Two folding struts, left and right, hold a stair climber's tracks open. Their lower links must turn as one, since a spring acts on the left link and a damper on the right. A rod through the track frame joins them. Distances are from the middle, the same on both sides.

- Frame: four plates 2.5 mm thick with 12.3 mm holes, centred at 116.75 and 169.25. The rod turns in them.
- Links: 6 mm thick, inner faces at 179.5. They must come off for service and go back at the same angle to each other.
- Thrust from each link: 0.9 kN, or 1.8 kN if one side takes it all.
- Torque between the links: up to 20 N m, when a hand helps the tracks out against the damper.
- Open to rain, and the holes cannot be greased. 300 a year.

The plates' holes set the diameter: a 12 mm bar turns in 12.3 mm. Bright 304 bar needs no coating, which would wear off in the holes.

If one link takes everything, 1.8 kN acts 13.25 mm outside the outer plate. That is 24 N m, or 145 MPa on the 165 mm³ that are left there, since the 5 mm tap drill reaches in past that plate.

Each end has two milled flats, 9 mm across, starting at 179.5 mm. They set the link's angle and carry the torque, and the step behind them is the shoulder that the link is clamped against. Both pairs of flats are parallel, so the links line up without adjustment.

The rod is 370 mm long and ends 0.5 mm inside the links' outer faces. A screw and washer in the M6 thread at each end therefore clamp the link and not the rod.

The part in CadQuery (millimetres):

```python
"""Cross rod."""

import cadquery as cq

SIDES = (1, -1)
PITCH = {2.5: 0.45, 3: 0.5, 4: 0.7, 5: 0.8, 6: 1, 8: 1.25, 10: 1.5, 12: 1.75}  # ISO 261 coarse
CORE = {2.5: 2.05, 3: 2.5, 4: 3.3, 5: 4.2, 6: 5, 8: 6.8, 10: 8.5, 12: 10.2}  # tap drills
PLATE = 6
FRAME_X = 200  # outer faces of the climber's main frame, whose upright tubes are TUBE_W wide
TUBE_W = 20
INNER_X = FRAME_X - TUBE_W
ROD_D = 12
ROD_FLATS = 9
ROD_THREAD = 14
PIN_PLAY = 0.5
LINK_X = INNER_X - PIN_PLAY  # the links' inner faces
ROD_END = LINK_X + PLATE - 0.5  # short of the links' faces, so that its screws clamp them


def revolved(*profile):
    """A round body from its half section, as (radius, z)."""
    return cq.Workplane("XZ").polyline(profile).close().revolve(360, (0, 0), (0, 1))


def tapped(d, depth):
    """The room of a blind tapped hole that goes down from z = 0: thread, three pitches of core and the drill's point."""
    floor = depth + 3 * PITCH[d]
    return revolved((0, 0), (d / 2, 0), (d / 2, -depth), (CORE[d] / 2, -depth), (CORE[d] / 2, -floor), (0, -floor - 0.18 * CORE[d]))


flats = (
    cq.Workplane("XY")
    .pushPoints([(e * (ROD_FLATS + ROD_D) / 2, 0, s * (LINK_X + PLATE)) for s in SIDES for e in SIDES])
    .box(ROD_D, ROD_D, 2 * PLATE)
)
thread = tapped(6, ROD_THREAD).translate((0, 0, ROD_END))

rod = (
    cq.Workplane("XY")
    .circle(ROD_D / 2)
    .extrude(ROD_END, both=True)
    .cut(flats)
    .cut(thread)
    .cut(thread.mirror("XY"))
)

result = rod
```
